Around the front of a mower deck, a rubber curtain 4 mm thick hangs from a curved steel skirt to stop thrown stones. It has to be held evenly along its whole length, from the outside. The curtain's outer face has a radius of 454.5 mm and reaches 63° to either side of the machine's centreline. Its upper 30 mm overlap the skirt, and five M6 screws pass through the middle of that overlap, at 0°, ±30.1° and ±60.2°. Long grass drags at the curtain and stones strike it; everything gets wet. Production is 300 a year.

Screws alone would hold the rubber at five points about 240 mm apart, and it would gape between them and tear at the heads. A continuous band spreads their pull.

The band is 2 mm DC01 sheet, cut flat by laser with its holes and then rolled to an inner radius of 454.5 mm, so it lies on the rubber without being forced. Soft steel rolls easily to this large radius. The band is painted after rolling, as bare DC01 would rust in the wet.

It is 22 mm high, centred on the screws, which leaves 4 mm of the overlap free above and below. The steel edge therefore stays above the skirt's lower edge, over which the curtain bends when grass pushes it inward. When a stone from the blades pushes it outward, it bends over the band's own lower edge, so the laser's burr there is removed and the edge rounded. The band ends with the curtain, about 24 mm beyond the last screws, so the corners are held too. Its holes are 6.6 mm.

CAD program (CadQuery, mm):

```python
"""Front strip."""

from math import asin, degrees
import cadquery as cq

CLEAR = {3: 3.4, 4: 4.5, 5: 5.5, 6: 6.6, 8: 9, 10: 11, 12: 13, 16: 17}  # clearance holes by thread
DECK_T = 4
DECK_R = 5
DECK_HALF = 414
DECK_LENGTH = 904
DECK_FLATS = {1: 205, -1: 285}  # straight sides ahead of and behind the crankshaft
SKIRT_H, SKIRT_INSET = 80, 5  # it reaches 7 below the cut
CURTAIN_T, CURTAIN_LAP, CURTAIN_END_Y, CURTAIN_SCREWS, STRIP_T, STRIP_H = 4, 30, 402, 5, 2, 22
DECK_TANGENT = DECK_HALF - DECK_T - DECK_R


def deck_radius(end):
    """The radius of the deck's front (1) or rear (-1) edge."""
    rise = DECK_LENGTH / 2 - DECK_FLATS[end]
    return (rise**2 + DECK_TANGENT**2) / (2 * rise)


def skirt_angle(end, y):
    return degrees(asin(y / (deck_radius(end) - SKIRT_INSET)))


def curtain_angles(end):
    return [(skirt_angle(end, CURTAIN_END_Y) - 3) * (2 * k / (CURTAIN_SCREWS - 1) - 1) for k in range(CURTAIN_SCREWS)]


CURTAIN_SCREW_Z = -SKIRT_H + CURTAIN_LAP / 2


def make_strip(end):
    """A rolled band of the deck's front or rear edge, about its own axis, with its crown at +X."""
    radius = deck_radius(end) - SKIRT_INSET + CURTAIN_T
    half = skirt_angle(end, CURTAIN_END_Y)
    strip = (
        cq.Workplane("XZ")
        .moveTo(radius + STRIP_T / 2, CURTAIN_SCREW_Z)
        .rect(STRIP_T, STRIP_H)
        .revolve(2 * half, (0, 0, 0), (0, 1, 0))
        .rotate((0, 0, 0), (0, 0, 1), -half)
    )
    hole = (
        cq.Workplane("YZ")
        .workplane(offset=radius)
        .moveTo(0, CURTAIN_SCREW_Z)
        .circle(CLEAR[6] / 2)
        .extrude(2 * STRIP_T, both=True)
    )
    for a in curtain_angles(end):
        strip = strip.cut(hole.rotate((0, 0, 0), (0, 0, 1), a))
    return strip


result = make_strip(1)
```
